A water probe is lowered from a robot through an open vertical tube. It travels in a carriage with two discs; this is the upper one, on which the probe hangs.

Positions from the tube's axis:
- Tube bore 98.4 mm, aluminium, wet and silty.
- Probe: 42 mm in diameter at x 22, with a 48 mm collar that rests on the disc. It must be free to ride up, and to be lifted out by hand.
- A fixed actuator body, 36 mm in diameter, at x −26: the disc slides past it without touching.
- Two M4 spacers at x −10, y ±36 join it to the lower disc, 78 mm below between middles.
- Loads: 2 kg of payload, and a 50 N side push at the probe's tip, 160 mm below the lower disc.
- Travel 150 mm. 30 a year.

Acetal slides on wet aluminium without grease and hardly swells, so the disc can be its own bearing. It is laser-cut from 8 mm sheet, and the two spacer holes are drilled in a jig.

The disc is 96.9 mm in diameter, with 0.75 mm of play all round for silt. A 50 N push at the tip gives 50 × 160 / 78 = 103 N here. Once the play is used up, the disc's edge passes this load into the tube.

The probe's hole is 43 mm, so the collar rests on 2.5 mm all round and nothing holds it down. The actuator's hole is 38 mm, 1 mm clear on each side. Between the two holes 7.5 mm remains. The thinnest rim is 3.4 mm, beside the actuator. The tube's wall can press on its middle, with only the hole behind it. Taken as a beam across the 38 mm hole, held at both ends, it then bends with 103 × 38 / 8 = 489 N mm. On 8 × 3.4² / 6 = 15.4 mm³ that is 32 MPa, about half of acetal's yield strength.

Two 12 mm holes let water through, so the disc does not work as a piston.

CAD program (OpenSCAD, mm):

```openscad
// Sonde guide. The sonde hangs on it by its collar alone: it rides up where it meets the bed, and is lifted out by its bail.

$fn = 192;

CLEAR_M4 = 4.5;
WELL_D = 101.6;
WELL_WALL = 1.6;
WELL_BORE = WELL_D - 2 * WELL_WALL;
ACTUATOR_X = -26;
ACTUATOR_D = 36;
SONDE_X = 22;
SONDE_D = 42;
CARRIAGE_D = WELL_BORE - 1.5;
CARRIAGE_T = 8;
DRAIN_D = 12;
DRAIN_AT = [13, 34];
SONDE_HOLE = SONDE_D + 1;
SPACER_AT = [-10, 36];
SPACERS = [for (s = [1, -1]) [SPACER_AT[0], s * SPACER_AT[1]]];
actuator_hole = ACTUATOR_D + 2;

module disc() {
    linear_extrude(CARRIAGE_T)
        difference() {
            circle(d = CARRIAGE_D);
            translate([SONDE_X, 0])
                circle(d = SONDE_HOLE);
            translate([ACTUATOR_X, 0])
                circle(d = actuator_hole);
            for (p = SPACERS)
                translate(p)
                    circle(d = CLEAR_M4);
            for (s = [1, -1])
                translate([DRAIN_AT[0], s * DRAIN_AT[1]])
                    circle(d = DRAIN_D);
        }
}

disc();
```
